Three identical stops fix parts along a small shaft in a school building kit: one behind a bush, and one on each side of a swinging link.

- The shaft is 3.97 mm across, with a flat 1.6 mm from its axis wherever a stop sits.
- One stop runs against the bush's rear end, 8 mm across. Another runs against its head, 10 mm across, with 0.1 mm of end play.
- The link is 2 mm thick, with a rounded end 7.8 mm across and a D-shaped hole of 4.1 that keys it to the shaft's flat.
- Each stop may take up to 5.3 mm of the shaft's length.
- The load along the shaft is only a finger's push. The link passes no drive torque through the stops.
- Pupils must be able to place, release and refit a stop many times with a small key.
- 30,000 are needed a year.

Repeated refitting decides the material. A small thread only 3 mm long soon strips in aluminium or plastic, so I use stainless 303, which also turns and taps cleanly.

The ring is 10 mm across with a 4.0 bore, 0.03 over the shaft. That leaves a 3 mm wall, enough for six turns of an M3 thread at 0.5 pitch. One radial M3 hole at mid-length takes a set screw that presses on the shaft's flat. The collar is 5 mm long, which leaves 1 mm of metal on each side of the thread and stays within the room given.

At 10 mm the face covers the link's 7.8 mm end and matches the bush's head, so both bear on a full ring. All rims are chamfered 0.3, which removes sharp edges and helps the collar onto the shaft. It is turned from 10 mm bar, so the outside needs no cut, then cross-drilled and tapped. The bore is reamed last, because the tap leaves a burr in it that would catch on the shaft.

The part in build123d (millimetres):

```python
"""Collar."""

import math
from build123d import *

M3 = 3
SHAFT_D = 4
COLLAR_D, COLLAR_T = 10, 5
CHAMFER = 0.3
ON_FLOOR = (Align.CENTER, Align.CENTER, Align.MIN)


def tan(degrees):
    return math.tan(math.radians(degrees))


def peg(at, way, d, length, draft=0):
    """A cylinder, or a cone that narrows by its draft."""
    plane = Plane(at, z_dir=way)
    return Solid.make_cone(d / 2, d / 2 - length * tan(draft), length, plane) if draft else Solid.make_cylinder(d / 2, length, plane)


def ring(outside, bore, thickness, edge=0):
    with BuildPart() as part:
        Cylinder(outside / 2, thickness, align=ON_FLOOR)
        Cylinder(bore / 2, thickness, align=ON_FLOOR, mode=Mode.SUBTRACT)
        if edge:
            chamfer(part.edges().filter_by(GeomType.CIRCLE), edge)
    return part.part


with BuildPart() as part:
    add(ring(COLLAR_D, SHAFT_D, COLLAR_T, CHAMFER))
    add(peg((0, 0, COLLAR_T / 2), (1, 0, 0), M3, COLLAR_D), mode=Mode.SUBTRACT)

result = part.part
```
